- Lower half of a car's battery box. All wired parts must stay with this half when the lid comes off.
- Datum: middle of the underside; x along the box, mm.
- Lid: a hollow cap, 130 x 52 outside with 1.6 walls, whose rim sits at height 20 and whose inside reaches 38.4. Its end at -x has an opening 40.6 wide over that full height, for this part to close.
- Four 2.9 screws rise from a plate below at (±39, ±21) into the lid.
- Pack: three cells in a triangle, 70 x 37.2 x 34.7. Its lead ends in a plug. The socket for that plug, 10.2 x 5.2 x 13.7, is wired to the fuse and the charger and stays in this part.
- Charger board: 22 wide, 36 tall, 1.6 thick.
- On the -x end: a rocker switch (cut-out 19 x 12.7), an 8 mm jack, and a 12 mm fuse holder with flats 11 apart.
- The supply lead leaves at +x through a 7 mm grommet.
- Five a year.

Five boxes a year with this many pockets point to a print. It is PETG, printed on its floor, with support only in the switch's cut-out.

The rocker, jack and fuse do not fit side by side in a wall 20 mm high. An upstand 40 mm wide therefore rises from the -x end to 38.2 and fills the lid's opening. It carries the switch above the jack and fuse, so no wire goes to the lid. The fuse's hole has flats, which stop it from turning with its cap.

A fence 10.3 mm high holds the pack with 0.6 mm of play. Two grooved posts take the charger on edge, where it uses little length, and two small cheeks place the pack's socket. They leave it 0.3 mm of play and are open at both ends, so the socket is glued to the tray; otherwise it would come away with the plug.

Floor and walls are 1.6 mm. Solid pillars surround the four screw holes, so the screws clamp lid to tray without bending the floor.

The part in CadQuery (millimetres):

```python
"""Battery tray."""

import cadquery as cq

m3_clear = 3.4
box_len = 130
box_w = 52
box_half = 20
box_wall = 1.6
box_screws = [(x, y) for x in (-39, 39) for y in (-21, 21)]
cell_d = 18.6
pack_len = 70
jack_at, fuse_at, rocker_at, grommet_at = (-15, 11), (4, 11), (-4, 29), (14, 8)  # y, z on the box's ends
jack_d, fuse_d, grommet_d, rocker_w, rocker_h = 8, 12, 7, 19, 12.7
fuse_flats = 11
upstand_w = 40
charger_w = 22
charger_x = 61.8
charger_y = -6
xt_w = 10.2
xt_h = 5.2
xt_socket_len = 13.7
pack_socket_at = (49, -7)
pcb_t = 1.6


def flatted(d, flats):
    """A round with two flats, which keep a panel-mounted part from turning."""
    return cq.Sketch().circle(d / 2).rect(flats, 2 * d, mode="i")


floor = cq.Workplane("XY", origin=(0, 0, box_wall))
left_end = cq.Workplane("YZ", origin=(-box_len / 2, 0, 0))
right_end = cq.Workplane("YZ", origin=(box_len / 2, 0, 0))

tray = cq.Workplane("XY").rect(box_len, box_w).extrude(box_half).edges("|Z").fillet(3)
cavity = (
    floor.rect(box_len - 2 * box_wall, box_w - 2 * box_wall)
    .extrude(box_half)
    .edges("|Z")
    .fillet(3 - box_wall)
)
screw_posts = (
    floor.pushPoints(box_screws)
    .rect(7, 8)
    .extrude(box_half - box_wall)
    .edges("|Z")
    .fillet(1)
)
tray = tray.cut(cavity).union(screw_posts)

# Fence round the pack
fence = (
    floor.rect(pack_len + 0.6 + 2 * box_wall, 2 * cell_d + 0.6 + 2 * box_wall)
    .rect(pack_len + 0.6, 2 * cell_d + 0.6)
    .extrude(cell_d / 2 + 1)
)
tray = tray.union(fence)

# Cradle of the pack's socket
cradle = (
    floor.center(pack_socket_at[0], pack_socket_at[1] + xt_socket_len / 2)
    .rarray(xt_w + 0.3 + box_wall, 1, 2, 1)
    .rect(box_wall, xt_socket_len)
    .extrude(xt_h)
)
tray = tray.union(cradle)

# Two grooved posts take the charger
post_len = box_len / 2 - charger_x + pcb_t
charger_posts = (
    floor.center(box_len / 2 - box_wall - post_len / 2, charger_y)
    .rarray(1, charger_w + 0.6, 1, 2)
    .rect(post_len, 3)
    .extrude(box_half - box_wall)
)
groove = (
    floor.center(charger_x - pcb_t / 2, charger_y)
    .rect(pcb_t + 0.4, charger_w + 0.4)
    .extrude(box_half - box_wall)
)
tray = tray.union(charger_posts.cut(groove))

tray = tray.cut(
    cq.Workplane("XY").pushPoints(box_screws).circle(m3_clear / 2).extrude(box_half)
)

# An upstand carries the 21 x 15 rocker switch, so that no wire goes to the lid
upstand_h = box_half - box_wall - 0.2
upstand = (
    left_end.center(0, box_half + upstand_h / 2)
    .rect(upstand_w, upstand_h)
    .extrude(box_wall)
    .edges("|X and >Z")
    .chamfer(1)
)
tray = (
    tray.union(upstand)
    .cut(left_end.center(*rocker_at).rect(rocker_w + 0.2, rocker_h + 0.2).extrude(box_wall))
    .cut(left_end.center(*jack_at).circle(jack_d / 2 + 0.1).extrude(box_wall))
    .cut(
        left_end.pushPoints([fuse_at])
        .placeSketch(flatted(fuse_d + 0.3, fuse_flats + 0.3))
        .extrude(box_wall)
    )
    .cut(right_end.center(*grommet_at).circle(grommet_d / 2).extrude(-box_wall))
)

result = tray
```
